Four arms carry the work on a turntable, and each needs a removable tip plate held at its outer end. The arm is an H section, 80 mm wide and 80 high with a 10 mm upright web; from its underside, the tip plate's two M6 screws lie 27 mm up and 27 mm either side of the web's middle, and clamp strips that slide under the top flange occupy the space from 63 to 75 mm and must be able to run off the end. It sees only knocks from work on the crane; 160 a year.

The clamp strips decide the height. A full cover would trap them, so this plate rises only 44 mm from the arm's underside and leaves 19 mm below the strips. It is 84 mm wide, 2 mm more than the arm on each side, which gives the weld a ledge along the flange tips.

It is laser-cut from 8 mm S235 and tapped M6 at the two given points. Those lie beside the web, over the hollow of the section, so a screw that comes through meets nothing. Eight millimetres gives eight turns of M6 thread, ample for a tip plate that only takes knocks.

CAD program (CadQuery, mm):

```python
"""Arm end. x runs across the arm and y up; the origin is the plate's middle, 22 mm above the arm's underside."""

import cadquery as cq

END_W, END_H, END_T, END_SCREW = 84, 44, 8, 27

result = (
    cq.Workplane("XY")
    .box(END_W, END_H, END_T, centered=(True, True, False))
    .edges("|Z")
    .fillet(2)
    .cut(
        cq.Workplane("XY")
        .pushPoints([(-END_SCREW, 5), (END_SCREW, 5)])
        .circle(6 / 2)
        .extrude(END_T)
    )
)
```
